Design the end wall of an equipment pod on a driverless car carrier; it keeps hall dust out and carries a filter unit. Measure from the corner where the chassis beam meets the pod's floor, u outward and v upward, in mm. The lid's underside is at v 361. The side cover's outer face is at u 345 up to v 64, and at u 430 above that. A lamp housing fills the outer 100 mm above v 239. An inner wall at u 325 to 328 shuts the pod off from the corner behind this housing, so dust may enter there. A box tube of 80 × 140 passes through at the corner itself. Up to thirteen cables pass within u 14 to 60 and v 165 to 236, and get a rubber seal. The filter needs a 125 square cut-out centred on u 168, v 119, with four M3 screws at ±69 and ±72. The wall carries only the filter, under 1 kg. Yearly need: 400.

With less than a kilogram to hold, this wall is a cover more than a structure, and 3 mm S355 sheet is enough. It still gives an M3 screw six turns of thread, so the filter needs no nuts. The sheet is laser-cut flat, tapped, and welded to the beam and the floor.

Its outline follows the side cover's step at v 64 and leaves out a corner 101 mm wide for the lamp housing. The box tube gets a notch, open at the corner, so the wall can be set over it. The notch is 82 × 142 mm, because a rolled tube may be 1% over size, 0.8 mm on its 80 and 1.4 mm on its 140, and may not go into a notch only 0.5 mm larger than nominal. The gap round the tube, 2 mm at nominal size and about 6 mm at its rounded outer corner, would let dust in, so it is caulked with polyurethane sealant after welding and painting. The hollow behind the tube's inner corner can't be reached at the wall, so the tube's seams with beam and floor are caulked too, from inside the pod. The cable window is 54 × 76 mm, which leaves at least 2 mm round the bundle. A web of 20 mm remains between it and the tube's notch, and 23.5 mm between the notch and the filter's cut-out, so there is steel for the seal and the filter's rim to lie on.

The part in OpenSCAD (millimetres):

```openscad
// Pod end. Its places count from the carrier's origin: x = u + 510, z = v + 66; y runs through the sheet.

$fn = 96;
eps = 0.1;

DECK = 430;
PLATE = 10;  // chassis plate
WELL_X = 500;
BEAM_X = WELL_X + PLATE;
BUMPER_Z = 60;
BUMPER_T = 6;
BUMPER_TOP = BUMPER_Z + BUMPER_T;
TORQUE_TUBE = [80, 140];
TUBE_PLAY = 2;  // a rolled tube may be 1% over size
SKIN = 3;
POD_X = 940;
WAIST_X = 855;  // the side cover's step
WAIST_Z = 130;
RIB_TOP = DECK - SKIN;
TRANSIT = [520, 228, 574, 304];
FILTER_X = 678;
FILTER_Z = 185;
FILTER_CUT = 125;
FILTER_HOLES = [for (x = [-69, 69], z = [-72, 72]) [x, z]];
CORNER = 100;
CORNER_Z = 305;


module holes(d, points) {
    for (p = points)
        translate(p) circle(d = d);
}

module window(x0, y0, x1, y1, r) {
    translate([x0 + r, y0 + r])
        offset(r = r)
            square([x1 - x0 - 2 * r, y1 - y0 - 2 * r]);
}

module wall() {
    rotate([90, 0, 0])
        linear_extrude(SKIN, center = true)
            difference() {
                polygon([
                    [BEAM_X, BUMPER_TOP],
                    [WAIST_X, BUMPER_TOP],
                    [WAIST_X, WAIST_Z],
                    [POD_X, WAIST_Z],
                    [POD_X, CORNER_Z - 1],
                    [POD_X - CORNER - 1, CORNER_Z - 1],
                    [POD_X - CORNER - 1, RIB_TOP],
                    [BEAM_X, RIB_TOP]
                ]);
                // cables
                window(TRANSIT[0], TRANSIT[1], TRANSIT[2], TRANSIT[3], 5);
                // box tube; caulked after painting
                translate([BEAM_X - eps, BUMPER_TOP - eps])
                    square([TORQUE_TUBE[0] + TUBE_PLAY + eps, TORQUE_TUBE[1] + TUBE_PLAY + eps]);
                window(FILTER_X - FILTER_CUT / 2, FILTER_Z - FILTER_CUT / 2,
                       FILTER_X + FILTER_CUT / 2, FILTER_Z + FILTER_CUT / 2, 3);
                translate([FILTER_X, FILTER_Z]) holes(3, FILTER_HOLES);
            }
}

wall();
```
